The 4 mm side of a survey boat's deckhouse needs a stiffener 350 mm above the deck, running aft from the aft face of a frame (x = 0) through frames at x 545, 1,095 and 1,645 and webs at 2,745, 3,295, 3,845, 4,141 and 4,395, all 5 mm thick. At that height the inside of the side stands about 685 mm from the centre line at x = 0 and 875 at x 1,445, bending to about 12 m radius between them, then runs straight outward at 4 degrees; it leans inboard by 8.5 degrees. With the boat upside down, water presses on the side with about 5 kN/m² over a strip 505 mm high; eight stiffeners are needed a year, port and starboard.

The longest free span, 1,095 mm between the third frame and the first web, sets the section. A flat bar 60 mm deep and 5 mm thick, working with a 160 mm strip of the side plate, has a modulus of about 5,800 mm³. The moment at the supports is 0.005 × 505 × 1,100² / 12 = 255,000 N·mm, so the stress is about 44 N/mm². Welded 5052 keeps a yield of roughly 65.

The bar lies parallel to the deck, so the hull's curve lies in its own plane. The laser cuts that curve straight from 5 mm plate, and nothing has to be bent edgewise. The outer edge follows the side with 0.1 mm of fit-up, taken at the upper face, where the leaning side is closest. Both faces have the same outline, so one piece turned over serves the other side. It ends 275 mm past the last web's fore face.

CAD program (OpenSCAD, mm):

```openscad
// House stringer, as it lies to port.
//
// x runs aft along the deck from the boat's nose, y to starboard from the centre line, and z up from the bar's underside. The frame's aft face, x = 0 in the brief, lies at x = 2548 here.

$fn = 96;

SHEER_Z = 1725;  // top of the deck at the nose, and its fall aft
SHEER_ANGLE = 1.2;
SHOULDER_X = 4000;  // the rolled bow ends here, and the sides run on straight
RUN_ANGLE = 4;
HOUSE_HALF = 928;
HOUSE_RADIUS = 12000;
TUMBLEHOME = 8.5;
FRAME_T = 5;
GAP = 0.1;  // fit-up of the welded seams
FIRST_FRAME_X = 900;
FRAME_PITCH = 550;
STRINGER_W = 60;
HOUSE_STRINGER = 350;

function frame_x(n) = FIRST_FRAME_X + FRAME_PITCH * (n - 1);
function sheer(x) = SHEER_Z - x * tan(SHEER_ANGLE);
function unit(v) = v / norm(v);

// The house side: its origin at the shoulder, the axis of its roll, its run aft and the way inside
origin = [SHOULDER_X, -HOUSE_HALF, sheer(SHOULDER_X)];
axis = unit([0, tan(TUMBLEHOME), 1]);
run = [1, -tan(RUN_ANGLE), -tan(SHEER_ANGLE)];
along = unit(run - axis * (run * axis));
inward = cross(axis, along);

// How far a point lies inside the skin.
function depth(point) =
    let (away = point - origin, u = away * along, v = away * inward)
    u < 0 ? HOUSE_RADIUS - norm([u, HOUSE_RADIUS - v]) : v;

// Where a line across the boat comes to the fit-up gap inside the skin.
function half_breadth(x, z, y = 0, rounds = 4) =
    rounds == 0 ? -y :
    let (here = depth([x, y, z]), slope = depth([x, y + 1, z]) - here)
    half_breadth(x, z, y + (GAP - here) / slope, rounds - 1);

function steps(start, end, count) = [for (k = [0 : count]) start + (end - start) * k / count];

// The line of the port side plate at a height over the deck, in the deck's plane.
function side_line(x0, x1, height, inboard = 0) =
    let (shoulder = min(SHOULDER_X + FRAME_PITCH / 2, x1))
    [for (x = concat(steps(x0, shoulder, $fn), x1 > shoulder ? [x1] : []))
        [x / cos(SHEER_ANGLE) - height * sin(SHEER_ANGLE),
         inboard - half_breadth(x, sheer(x) + height)]];

function reversed(points) = [for (i = [len(points) - 1 : -1 : 0]) points[i]];

height = HOUSE_STRINGER + FRAME_T;
x0 = frame_x(4) + FRAME_T + GAP;
x1 = frame_x(12) + FRAME_PITCH / 2;

module bar() {
    outer = side_line(x0, x1, height);
    inner = side_line(x0, x1, height, STRINGER_W);
    linear_extrude(height = FRAME_T)
        polygon(concat(outer, reversed(inner)));
}

bar();
```
